Customers may add two round inductive switches, 4 mm in diameter, to a small gripper. The bracket holds both upright on the gripper's end face and is delivered with every unit, 2,000 a year.

Datum: the M3 thread in the end face, 6 mm deep.

- A 2 mm hole, 1.4 mm deep, lies 5.2 mm to one side of the thread.
- Two moving screw heads pass above, 4.4 mm to the left and right. Each switch must stand within 0.5 mm of its head's path, with its axis 3.3 mm out from the end face.
- The customer slides each switch up or down to set its gap, then locks both with one tool. The setting must survive the jolts of the jaws' stops.
- Nothing may stand more than 8 mm out from the end face or 9 mm to either side.
- The switches' cases must not be dented.

Clamping thin switch cases without denting them asks for a material that gives a little but holds its grip. Glass-filled PA6 does so, and moulding forms bores, slit and screw hole at once.

The block is 7 × 14 × 7.6 mm. Its two 4 mm bores stand 8.2 mm apart, 0.3 mm inside the heads' paths. A 0.8 mm slit joins them. One countersunk M3 screw passes between the bores, across the slit, into the gripper. Tightening it narrows the slit, flexes the 0.9 mm outer walls and locks both switches while it holds the bracket.

The slit must never close fully. Over empty bores the screw would bend the 1.7 mm webs in front of them by 0.8 mm on an arm of some 4.5 mm: a strain of 1.5 × 1.7 × 0.8 / 4.5², about 10%, where PA6-GF30 breaks at 3 to 5%. So for delivery the screw is only run up until its head seats, and thread locker keeps it there. It is tightened once each bore holds a switch or a 4 mm pin. Turning it breaks the cured locker, so the customer first takes it out and gives its thread a fresh drop, which keeps it tight under the jolts.

One screw alone would let the block turn, so a 1.8 mm pip enters the side hole and keeps the bores upright.

Outside and bores are drafted 0.5° both ways from a parting at the screw's axis. A slide forms the countersunk hole.

CAD program (CadQuery, mm):

```python
"""Sensor bracket."""

import cadquery as cq

EDGE = 0.2  # depth of the countersink's straight rim and of the pip's root in the block; the end edges' radius is this much under the corners'
MOUTH = 0.3  # chamfer at the pip's tip
BRACKET_T, BRACKET_W, BRACKET_H, BRACKET_R, DRAFT = 7, 14, 7.6, 0.6, 0.5
SENSOR_D, SENSOR_X, SENSOR_PITCH, SLIT = 4, 3.3, 8.2, 0.8  # for two 4 mm inductive switches
BRACKET_HOLE = 3.2
PIP_D = 1.8
PIP_L = 1
PIP_Y = 5.2
DIN7991_HEAD = 6


def sensor_clamp():
    """Two bores and the slit between them, widening both ways from the parting."""
    return (
        cq.Workplane("XY")
        .center(SENSOR_X, 0)
        .rect(SLIT, SENSOR_PITCH)
        .extrude(BRACKET_H / 2, both=True, taper=-DRAFT)
        .rarray(1, SENSOR_PITCH, 1, 2)
        .circle(SENSOR_D / 2)
        .extrude(BRACKET_H / 2, both=True, taper=-DRAFT)
    )


def bracket_screw_hole():
    """The countersunk hole of the clamping screw, going down from x = BRACKET_T."""
    head, r = DIN7991_HEAD / 2, BRACKET_HOLE / 2
    return (
        cq.Workplane("XY", origin=(BRACKET_T, 0, 0))
        .polyline([(0, 0), (0, head), (-EDGE, head), (r - head - EDGE, r), (-BRACKET_T, r), (-BRACKET_T, 0)])
        .close()
        .revolve(360, (0, 0, 0), (1, 0, 0))
    )


def bracket_block():
    """The outside, drafted both ways from the parting at the screw's axis."""
    outline = cq.Sketch().rect(BRACKET_T, BRACKET_W).vertices().fillet(BRACKET_R).reset()
    return (
        cq.Workplane("XY", origin=(BRACKET_T / 2, 0, 0))
        .placeSketch(outline)
        .extrude(BRACKET_H / 2, both=True, taper=DRAFT)
        .faces("<Z or >Z")
        .edges()
        .fillet(BRACKET_R - EDGE)
    )


block, clamp, screw_hole = bracket_block(), sensor_clamp(), bracket_screw_hole()
pip = (
    cq.Workplane("YZ", origin=(EDGE, 0, 0))
    .center(PIP_Y, 0)
    .circle(PIP_D / 2)
    .extrude(-PIP_L - EDGE)
    .faces("<X")
    .edges()
    .chamfer(MOUTH)
)
bracket = block.union(pip).cut(clamp).cut(screw_hole)

result = bracket
```
